Visible front of a wall motion sensor, V-0, 200,000 a year. Datum: device centre on the wall, z outwards, mm.

- Room: 43.5 wide, y −36.1 to 15.5, z 2.2 to 16, and further back only at the fixing windows. Above y 15.5 lies a paddle, its back at z 6.8.
- Fixing: case windows 3.9 wide, x ±18.8, y −30.5 and −11, upper edges z −1.85.
- Lens: radius 10.8 about x 0, z −1.6; 16 long at y −25.7; needs a 100° view and protection from knocks. Masks slide round it to radius 13.8.
- Knob: 5 x 7 at (0, −12.3), moving ±2; flange front z 7.2.
- Dials: 7 across at (±9, 4.2); flange front z 4.75, with a 1.6 wide arm reaching radius 5.9. They need stops at ±110°.
- Door: y −5.7 to 15, covering the dials. Axis x −18.7, z 8.2; conical pins, 2 across, 0.6 long, at y −4.4 and 12.7. A notch 2 wide at y 4.2 takes a catch; the edge to hold lies at x 19.3, z 7. The door must stay shut, and come out unbroken if forced.

Everything the user touches on the sensor meets here, so it is one ABS V0 moulding with a polished cavity. The face lies at z 8.5 and drops to a deck at z 6.25 under the door, which leaves room for the dials.

The lens sits in a funnel that widens from 24.4 to 40.4 mm, so the sides stay out of the view. Bowed ledges above and below it rise to z 14, and the lens ends at z 9.2, so knocks land on the ledges.

The door's upper lug stands on an arm cut free by a slit. It springs aside to let the conical pins in and out. At the right a thin tongue carries a ramped catch that draws the door shut.

Pins behind the deck stop the dials' arms. The knob's window is 10 x 7.6 mm. Four hooks, 1.3 mm thick, start high behind the face and the funnel, which gives them length to flex.

The part in CadQuery (millimetres):

```python
"""Front housing."""

from math import asin, cos, degrees, radians, sin, tan
import cadquery as cq

WALL, PLAY, DRAFT = 1.2, 0.2, 0.6
BARB = 0.65
BARB_H = 1.7
HOOK_W = 3.5
PLATE_W = 70
PLATE_H = 120
FRAME_T = 1
LID_TOP = FRAME_T + WALL
ENGRAVE = 0.2
FACE_W, FACE_Y, FACE_Z, FACE_BEVEL, DECK_Z, STEP_Y, SEAM_Y = 42.6, (-45.4, 15), 8.5, (0.9, 0.4), 6.25, -5.9, -36
LEDGE_TOP, UPPER_LEDGE, LOWER_LEDGE, LEDGE_FALL = 14, (-20.2, -16.4), (-35.9, -32.5), 1.2
RECESS_X, RECESS_Z = (12.2, 20.2), 4
HINGE_X, HINGE_Z, HINGE_D, LUG_R, LUG_T = -18.7, 8.2, 2, 1.9, 1.4
LUG_ROOM = 0.8  # the upper lug stands back from the door's top edge, so that it can spring clear of the paddle
HINGE_ARM = 14
CATCH_Y, CATCH_X, CATCH_Z, CATCH_ROOT = 4.2, 18.7, 7, 12.6
CATCH_W, CATCH_T, CATCH_H, CATCH_NOSE = 1.6, 1.1, 1.45, 1.2
SELECTOR_Y = -12.3
SELECTOR_WINDOW = (10, 7.6)
LENS_Y = -25.7
LENS_Z = -1.6
LENS_R = 10.8
LENS_L = 16
MASK_R = 13.8
MASK_L = 13.2
MASK_EDGE = 58
MASK_TRAVEL = 24
FRONT_HOOK_X, FRONT_HOOK_Y, FRONT_HOOK_Z, FRONT_HOOK_T = 18.55, (-30.5, -11), -2, 1.3
DIAL_PITCH = 18
DIAL_Y = 4.2
DIAL_D = 7
DIAL_TURN = 110
DIAL_STOP_R = 5.5
DIAL_STOP_D = 1.6
DECK_BACK = DECK_Z - WALL
FACE_BACK = FACE_Z - WALL
DIAL_FLANGE = DECK_BACK - WALL - PLAY
DIALS = [(s * DIAL_PITCH / 2, DIAL_Y) for s in (-1, 1)]
FRONT_HOOKS = [cq.Location((s * FRONT_HOOK_X, y, 0), (0, 0, 1), -90 * s) for s in (-1, 1) for y in FRONT_HOOK_Y]
FRONT_ROOTS = DECK_BACK, FACE_BACK, DECK_BACK, FACE_BACK
LUGS = (STEP_Y, STEP_Y + LUG_T), (FACE_Y[1] - LUG_ROOM - LUG_T, FACE_Y[1] - LUG_ROOM)


def span(size, middle=0):
    """From and to: a pair as it is, or a width about its middle."""
    return size if isinstance(size, tuple) else (middle - size / 2, middle + size / 2)


def mirrored(half):
    """A whole profile from its right half."""
    return [*half, *[(-x, z) for x, z in reversed(half)]]


def pad(x, y, z, r=0, draft=DRAFT):
    """A rectangle with corners r, sketched at z[0] and extruded to z[1] with draft."""
    (x0, x1), (y0, y1) = span(x), span(y)
    outline = cq.Sketch().rect(x1 - x0, y1 - y0)
    if r:
        outline = outline.vertices().fillet(r)
    tool = (
        cq.Workplane("XY", origin=((x0 + x1) / 2, (y0 + y1) / 2, 0))
        .placeSketch(outline)
        .extrude(abs(z[1] - z[0]), taper=draft)
    )
    if z[1] < z[0]:
        tool = tool.mirror("XY")
    return tool.translate((0, 0, z[0]))


def peg(d, z):
    """A circle, sketched at z[0] and extruded to z[1] with draft."""
    h = abs(z[1] - z[0])
    return cq.Solid.makeCone(
        d / 2, d / 2 - h * tan(radians(DRAFT)), h, cq.Vector(0, 0, z[0]), cq.Vector(0, 0, z[1] - z[0])
    )


def rod(d, x, y, z):
    """A cylinder along y."""
    y0, y1 = span(y)
    return cq.Workplane("XZ", origin=(x, y1, z)).circle(d / 2).extrude(y1 - y0)


def prism(points, along, plane="XZ"):
    """A side profile, extruded along y (or along x from YZ)."""
    a, b = span(along)
    origin = (0, b, 0) if plane == "XZ" else (a, 0, 0)
    return cq.Workplane(plane, origin=origin).polyline(points).close().extrude(b - a)


def barb(width, z):
    """A barb toward +y: it holds an edge at z, and has its lead-in below."""
    return prism([(-0.4, z), (BARB, z), (BARB, z - 0.4), (-0.1, z - BARB_H), (-0.4, z - BARB_H)], width, "YZ")


def hook(root, z, thickness):
    return pad(HOOK_W + PLAY, (-thickness, 0), (root, z - BARB_H)).union(barb(HOOK_W, z))


def bow(top, edge):
    """Diameter and centre height of the arc that rises from the face's edges to top."""
    r = (FACE_W**2 / 4 + (top - edge) ** 2) / (2 * (top - edge))
    return 2 * r, top - r


def recess():
    """The funnel between the two ledges."""
    (x0, x1), low, high, top = RECESS_X, LOWER_LEDGE[1], UPPER_LEDGE[0], LEDGE_TOP + 0.1
    half = [(x0, RECESS_Z), (x1, FACE_Z), (FACE_W, FACE_Z), (FACE_W, 2 * LEDGE_TOP)]
    side = [(low, RECESS_Z), (high - 0.2, RECESS_Z), (high, top), (low - LEDGE_FALL, top)]
    return prism(mirrored(half), PLATE_H).intersect(prism(side, PLATE_W, "YZ"))


def face(y, back):
    """A length of the sensor's face, with its bevelled sides."""
    (w, h), x = FACE_BEVEL, FACE_W / 2
    return (
        pad(FACE_W, FACE_Y, (back, FACE_Z), r=1.2)
        .faces(">Z").edges().fillet(0.3)
        .intersect(prism(mirrored([(x + w, back), (x + w, FACE_Z - 2 * h), (x - w, FACE_Z)]), PLATE_H))
        .intersect(pad(PLATE_W, y, (back, FACE_Z)))
    )


inside, (d, z) = FACE_W - 2 * WALL, bow(LEDGE_TOP, FACE_Z + 0.1)
x0, x1 = RECESS_X

front = face((SEAM_Y, FACE_Y[1] + 1), LID_TOP)
front = front.cut(
    pad((HINGE_X + LUG_R, FACE_W), (STEP_Y, FACE_Y[1] + 1), (FACE_Z, DECK_Z), draft=0)
)  # the deck under the door
for y in (LUGS[0][1], LUGS[1][0]), (LUGS[1][1], FACE_Y[1] + 1):
    front = front.cut(pad(FACE_W + 1, y, (FACE_Z, DECK_Z), draft=0))
ledges = pad(
    FACE_W - 2 * FACE_BEVEL[0], (LOWER_LEDGE[0], UPPER_LEDGE[1]), (FACE_Z, LEDGE_TOP + 1), draft=1
).intersect(rod(d, 0, 100, z))
front = front.union(ledges)

# Hollows from behind
front = front.cut(pad(inside, (STEP_Y - 2, FACE_Y[1] - WALL), (LID_TOP, DECK_BACK)))
front = front.cut(pad(inside, (UPPER_LEDGE[0] + 1, STEP_Y - WALL), (LID_TOP, FACE_BACK)))
front = front.cut(
    prism(mirrored([(x1, LID_TOP), (x1, FACE_Z - 1.5), (x0, RECESS_Z - 1.5)]), PLATE_H)
    .intersect(pad(inside, (LOWER_LEDGE[0] + WALL, UPPER_LEDGE[1]), (LID_TOP, FACE_BACK)))
)
front = front.cut(
    pad(inside - 8, (UPPER_LEDGE[0] + 1.1, UPPER_LEDGE[1] - 1.1), (FACE_BACK, LEDGE_TOP))
    .intersect(rod(d - 2 * 1.4, 0, 100, z))
)

# room for the lens, and the masks' tracks
room = rod(2 * LENS_R + PLAY, 0, 100, LENS_Z)
track_r, sweep = MASK_R + 0.02, radians(90 - MASK_EDGE + MASK_TRAVEL)
for s in (-1, 1):
    room = room.union(
        cq.Workplane("XZ", origin=(0, LENS_Y + (MASK_L + PLAY) / 2, LENS_Z))
        .lineTo(s * track_r, 0)
        .threePointArc(
            (s * track_r * cos(sweep / 2), track_r * sin(sweep / 2)),
            (s * track_r * cos(sweep), track_r * sin(sweep)),
        )
        .close()
        .extrude(MASK_L + PLAY)
    )
front = front.cut(room.intersect(pad(40, span(LENS_L + 2 * PLAY + 0.1, LENS_Y), (LID_TOP, LEDGE_TOP))))
front = front.cut(pad(SELECTOR_WINDOW[0], span(SELECTOR_WINDOW[1], SELECTOR_Y), (FACE_Z, FACE_BACK), r=0.4))

for y in LUGS:  # the door's hinge
    front = front.union(rod(2 * LUG_R, HINGE_X, y, HINGE_Z))
    front = front.cut(rod(HINGE_D, HINGE_X, (y[0], y[1] + PLAY), HINGE_Z))
front = front.cut(
    pad(span(HINGE_D, HINGE_X), (LUGS[0][0], LUGS[0][1] + PLAY), (LID_TOP, HINGE_Z), draft=0)
)  # core window

# A slit sets the upper lug on a springy arm, which gives 1 mm to let both of the door's pins in and out
front = front.union(
    pad(
        (-FACE_W / 2 + 0.6, HINGE_X + HINGE_ARM + 1),
        (LUGS[1][0] - 0.2, FACE_Y[1] - WALL / 2),
        (DECK_BACK, LID_TOP),
    )
)
front = front.cut(pad((-FACE_W, HINGE_X + HINGE_ARM), (LUGS[1][0] - 1, LUGS[1][0]), (DECK_Z, LID_TOP), draft=0))

# The door's catch on a springy tongue
front = front.cut(
    pad(
        (CATCH_X - 2 * CATCH_T, CATCH_X + CATCH_NOSE + 0.05),
        (CATCH_Y - 1.8, CATCH_ROOT),
        (DECK_Z, DECK_BACK),
        draft=0,
    )
)
front = front.union(
    pad((CATCH_X - CATCH_T, CATCH_X), (CATCH_Y - CATCH_W / 2, CATCH_ROOT + PLAY), (DECK_BACK, CATCH_Z + CATCH_H))
)
front = front.union(
    pad((CATCH_X - 2 * CATCH_T, CATCH_X + 0.3), (CATCH_ROOT, CATCH_ROOT + CATCH_T), (DECK_Z, CATCH_Z + CATCH_H))
)
# its ramp lies 0.2 into the door's edge, and draws the door shut
front = front.union(
    prism(
        [(-0.1, -0.7), (CATCH_NOSE, 0.33), (CATCH_NOSE, 0.8), (0.55, CATCH_H), (-0.1, CATCH_H)], CATCH_W - 0.1
    ).translate((CATCH_X, CATCH_Y, CATCH_Z))
)

# dial holes, stops and ticks
stop = DIAL_TURN + degrees(asin(DIAL_STOP_D / DIAL_STOP_R))
stop_peg = peg(DIAL_STOP_D, (DECK_BACK, DIAL_FLANGE))
dial_hole = peg(DIAL_D + 2 * PLAY, (DECK_Z, DECK_BACK))
tick = pad(1.2, 0.4, (DECK_Z, DECK_Z - ENGRAVE)).val()
for x, y in DIALS:
    dial = cq.Workplane("XY", origin=(x, y, 0))
    front = front.union(
        dial.polarArray(DIAL_STOP_R, 90 - stop, 2 * stop, 2).eachpoint(lambda loc: stop_peg.moved(loc), True)
    )
    front = front.cut(dial_hole.translate(cq.Vector(x, y, 0)))
    front = front.cut(
        dial.polarArray(DIAL_D / 2 + 1.5, 90 - DIAL_TURN, 2 * DIAL_TURN, 5).eachpoint(
            lambda loc: tick.moved(loc), True
        )
    )

for place in FRONT_HOOKS[::2]:  # roots under the funnel
    front = front.union(pad(HOOK_W + 2, (-FRONT_HOOK_T, 2), (DECK_BACK, FACE_BACK), draft=0).val().moved(place))
for place, root in zip(FRONT_HOOKS, FRONT_ROOTS):
    front = front.cut(pad(HOOK_W + 2, (0, 3), (LID_TOP, root), draft=0).val().moved(place))
    front = front.union(hook(root, FRONT_HOOK_Z, FRONT_HOOK_T).val().moved(place))
front = front.cut(recess())

result = front
```
